Inside a robot's forearm, this outermost of three concentric shafts takes torque from a belt pulley to the wrist's roll reducer.

- Each mate has an outside spline: 52 teeth, module 1, 24 mm long, with ground tips of 54 mm. The far ends of the shaft's room are 902 mm apart.
- Housings and heat change that length, so the shaft must float by 1.5 mm at each end.
- The inner shafts, of which about 4 kg lie within this one, are steadied near the middle by a rubber-mounted bearing that slides in along a 50.8 mm bore.
- The shaft goes in from behind, through a 72 mm hole.
- It turns at up to 5,430 rpm and carries 25 N m at peak.
- It must not whirl within its speed range.
- Sixty a year.

Speed sizes this shaft. The torque is trivial: even in the grooves behind the splines, where only 1.1 mm of wall is left, 25 N m shears it with 5 MPa. A tube of 56.6 mm outside and 50.8 mm bore whirls at about 11,500 rpm by itself. With 4 kg of inner shafts hung on its 3.5 kg, that falls by √(7.5 / 3.5) to about 7,800, still well over 5,430. This is an estimate, to be tested.

I saw it 899 mm long from drawn 42CrMo4 tube, which leaves 1.5 mm of float at each end. The splines are shaped into the ends in a lathe, tooth by tooth and set true to the bore, so no welded hub can run out of true. A broach would have to pass right through, and the bore is narrower than the splines. They centre on the mates' ground tips with 0.02 mm of play. The tube is then pressed straight, ground true to its bore and balanced. The outside stays plain and passes the 72 mm hole easily.

The splines end blind, and without a groove to run out in, the tool couldn't cut them. So the inner 4 mm of each spline's 24 is first turned out to 54.4 mm, 0.2 mm deeper than the teeth. That leaves 20 mm of teeth, and the mates' ends float in the grooves by the same 1.5 mm.

The model, in CadQuery:

```python
"""A4 drive shaft."""

import math
import cadquery as cq


def polar(radius, angle):
    return radius * math.cos(math.radians(angle)), radius * math.sin(math.radians(angle))


FOREARM_LENGTH = 1220
REDUCER_LENGTH = 92
A4_FACE = -244  # the face of the roll reducer's carrier, from the wrist centre
LONG_SHAFT = (56.6, 50.8, 52)  # outside, bore, teeth of its splines
SPLINE_TIPS, TIP_PLAY = 54, 0.02
RUN_OUT = (54.4, 4)  # in A4's tube the inner end of each spline is turned out to this diameter, over this length, for the shaping tool


def spline_bore(teeth):
    return teeth - 1.6


def socket_points(teeth):
    """The toothed hole that takes a spline of module 1."""
    depth = (SPLINE_TIPS + TIP_PLAY - teeth) / 2
    flank = ((spline_bore(teeth) / 2 - 0.1, 1.1), (teeth / 2, 0.8), (teeth / 2 + depth, round(0.8 - depth * math.tan(math.radians(20)), 2)))  # (r, half width)
    return [polar(r, 360 * k / teeth + side * math.degrees(w / r)) for k in range(teeth) for side in (-1, 1) for r, w in flank[::-side]]


WHEEL_SOCKET_START = -30
SPLINE_DEPTH = 24
A4_SEAL_END = REDUCER_LENGTH + 6
A4_INPUT_END = A4_SEAL_END + 6 + SPLINE_DEPTH
FRONT_MOUTH = A4_INPUT_END - A4_FACE  # where the shaft's mate ends, behind the wrist centre
END_FLOAT = 1.5  # at each end: for the saw, the stack of housings and the forearm's growth with heat


def shaft_ends():
    return WHEEL_SOCKET_START + END_FLOAT, FOREARM_LENGTH - FRONT_MOUTH + SPLINE_DEPTH - END_FLOAT


outside, inside, teeth = LONG_SHAFT
start, end = shaft_ends()

shaft = (
    cq.Workplane("XY")
    .workplane(offset=start)
    .circle(outside / 2)
    .circle(inside / 2)
    .extrude(end - start)
)
for outer, way in ((start, 1), (end, -1)):
    inner = outer + way * SPLINE_DEPTH
    socket = (
        cq.Workplane("XY")
        .workplane(offset=min(inner, outer))
        .polyline(socket_points(teeth))
        .close()
        .extrude(SPLINE_DEPTH)
    )
    run_out = (
        cq.Workplane("XY")
        .workplane(offset=min(inner, inner - way * RUN_OUT[1]))
        .circle(RUN_OUT[0] / 2)
        .extrude(RUN_OUT[1])
    )
    shaft = shaft.cut(socket).cut(run_out)

result = shaft
```
